A motor tunes a capacitor by turning this part, which stays at one height while its nut travels. Zero is the top of the thrust bearing that carries it; up is positive.

- Bearing: 51101, 12 mm bore, 9 mm high, below zero. Its shaft washer needs a shoulder of about 20 mm
- Two half rings, 8 mm in bore and 3.9 mm high, keep the bearing on from just below it
- Cover: recess 21 mm wide and 2.3 mm deep, then a 12.5 mm hole, with its top at 4
- Coupling: 12 mm bore with a set screw, gripping 15 mm above the cover
- Nut: 24 mm of thread in a body under 16 mm across. It travels 46 mm, from −84/−60 to −38/−14. A blind bore's floor rises to −90 beneath the screw
- 46 mm in 35 turns or fewer, at most 1.75 mm per turn
- Must not run back under 1,600 N; greased
- At the upper stop, 2 N m of motor torque puts 2,800 N of tension in it

The turns and the step per turn bracket the lead between 1.31 and 1.75 mm. Tr10x1.5 fits, with 30.7 turns. Its lead angle is 3°, and greased friction of 0.10 holds up to about 6°, so the load cannot drive it back.

It is turned from 303 stainless bar, which threads cleanly and does not rust near the water seals. The shaft is 12 mm, with a 20 x 2 mm shoulder that hangs on the bearing.

Below the bearing a waist of 7.95 mm, 4 mm long, takes the half rings and gives the thread its run-out. It is the weakest section: 2,800 N on 49.6 mm² is 56 MPa, with 20 MPa of torsion.

The thread ends at −87, 3 mm above the rising bore floor, with a 1.5 mm chamfer to start the nut. At the top a flat 1 mm deep and 15 mm long takes the coupling's screw.

The model, in CadQuery:

```python
"""Lead screw."""

import cadquery as cq

SLIP = 0.05
END_PLAY = 0.3
BREAK = 0.5
THREAD_D = 10
LEAD = 1.5
BEARING_H = 9
SHAFT_D, SHAFT_H = 12, 23
FLAT_DEEP, FLAT_H = 1, 15  # for the coupling
SHOULDER_D = 20
SHOULDER_H = 2
SCREW_L = 87
WAIST_D = 8
WAIST_H = 4
WAIST_LOW = -BEARING_H - END_PLAY - WAIST_H

shoulder = cq.Workplane("XY").circle(SHOULDER_D / 2).extrude(SHOULDER_H)

flat = cq.Workplane("XY").box(SHAFT_D, SHAFT_D, FLAT_H).translate(
    (0, SHAFT_D - FLAT_DEEP, SHAFT_H - FLAT_H / 2)
)

result = (
    cq.Workplane("XY", origin=(0, 0, -SCREW_L))
    .circle(THREAD_D / 2)
    .extrude(SCREW_L + WAIST_LOW)
    .faces("<Z")
    .chamfer(LEAD)
    .faces(">Z")
    .workplane()
    .circle((WAIST_D - SLIP) / 2)
    .extrude(WAIST_H)
    .faces(">Z")
    .workplane()
    .circle(SHAFT_D / 2)
    .extrude(SHAFT_H - WAIST_LOW - WAIST_H)
    .faces(">Z")
    .chamfer(BREAK)
    .union(shoulder)
    .cut(flat)
)
```
